This part throttles the refrigerant of a benchtop chiller between filter drier and evaporator. Datum: the drier's outlet mouth; x forward, y to the right, z up, in mm.

- Drier outlet: bore 2.1, 10 deep, facing -x; beyond that depth the drier widens inside.
- Evaporator fitting: upright bore 2.1 at x 32, y -115, from z 174 to 188. End 2 mm above it.
- The cold 8 mm suction line should chill the part. Its axis runs forward at y -2, z 152, turns at x 32 with 16 radius, and runs on along -y.
- Spare length fits within x -74 to 0, y -48 to 13, z -3 to 80; the way up is open at x -70 to -15, y -30 to -17.
- R404A, up to 30 bar at the inlet and 1 to 4 bar at the outlet; at least 300 W of cooling with the bath at 20 °C.
- 2,500 a year.

A long, fine bore drops the pressure with no moving parts. I take copper tube of 2 mm outside and 0.8 mm bore, about 1,690 mm long. That length is an estimate, to be set by a cooling test.

Most of it is wound into a coil of 25 mm mean radius: 8.25 turns x 157 mm = 1,296 mm. The 2.5 mm pitch leaves 0.5 mm between turns, and the coil takes up only about 23 mm across the cabinet. The odd quarter turn makes the tube leave the coil pointing straight up, towards the suction line.

There it lies on top of the cold line for about 140 mm and is soldered to it, so that the refrigerant is chilled on its way. The bends have 16 mm radius, and the one over the suction line's corner follows that line.

The outlet stands 2 mm past its fitting, so brazing filler that creeps through does not close the 0.8 mm bore.

The inlet has the same safeguard: its straight end reaches 12 mm into the drier and stands 2 mm past the 10 mm bore, where the drier widens. An end only 8 mm in would stop 2 mm short of the wider inside, and filler could close it.

CAD program (CadQuery, mm):

```python
"""Capillary, in the cabinet's coordinates: the drier's outlet mouth is at (198, 126, 65), and the axes point as in the brief."""

import cadquery as cq

LINE_TUBE = (8, 0.7, 16)
CAPILLARY_TUBE = (2, 0.6, 16)
SOCKET = 8
EVAPORATOR_END = 245
LEG_Y = 11
EVAPORATOR_LEG_X = 230
SUCTION_Y = -85
COLD_ENDS = [(EVAPORATOR_LEG_X, y) for y in (LEG_Y, SUCTION_Y)]
CONDENSER_Z = 145
TUBE_PITCH = 32
TUBE_ZS = [CONDENSER_Z + (k - 2.5) * TUBE_PITCH for k in range(6)]
LINE_Y = 126
DRIER_X = 198
DRIER_BORE_L = 10
CAPILLARY_X = 165


def bent(corners, radius):
    return cq.Wire.makePolygon([cq.Vector(*c) for c in corners]).fillet(radius)


SUCTION_RUN = (124, 217)
CAPILLARY_R, CAPILLARY_PITCH, CAPILLARY_TURNS = 25, 2.5, 8.25
CAPILLARY_SEAT = cq.Plane((CAPILLARY_X, LINE_Y, TUBE_ZS[0] + CAPILLARY_R), xDir=(0, 0, -1), normal=(0, -1, 0))


def capillary_coil():
    helix = cq.Wire.makeHelix(CAPILLARY_PITCH, CAPILLARY_PITCH * CAPILLARY_TURNS, CAPILLARY_R, lefthand=True)
    return helix.moved(CAPILLARY_SEAT.location).Edges()[0]


def capillary_tail():
    """It lies on the suction line, which cools it."""
    start = capillary_coil().endPoint()
    y, z = SUCTION_RUN[0], SUCTION_RUN[1] + (LINE_TUBE[0] + CAPILLARY_TUBE[0]) / 2 + 0.05
    return bent([start.toTuple(), (start.x, start.y, z), (start.x + 35, y, z), (EVAPORATOR_LEG_X, y, z),
                 (*COLD_ENDS[0], z), (*COLD_ENDS[0], EVAPORATOR_END + SOCKET + 2)], CAPILLARY_TUBE[2])


CAPILLARY_START = (DRIER_X + DRIER_BORE_L + 2, LINE_Y, TUBE_ZS[0])  # past the drier's bore, clear of brazing filler


def capillary_path():
    coil = capillary_coil()
    line = cq.Edge.makeLine(cq.Vector(*CAPILLARY_START), coil.startPoint())
    return cq.Wire.assembleEdges([line, coil, *capillary_tail().Edges()])


d, wall = CAPILLARY_TUBE[:2]
result = (
    cq.Workplane(cq.Plane(CAPILLARY_START, xDir=(0, 1, 0), normal=(-1, 0, 0)))
    .circle(d / 2)
    .circle(d / 2 - wall)
    .sweep(capillary_path(), transition="transformed")
)
```
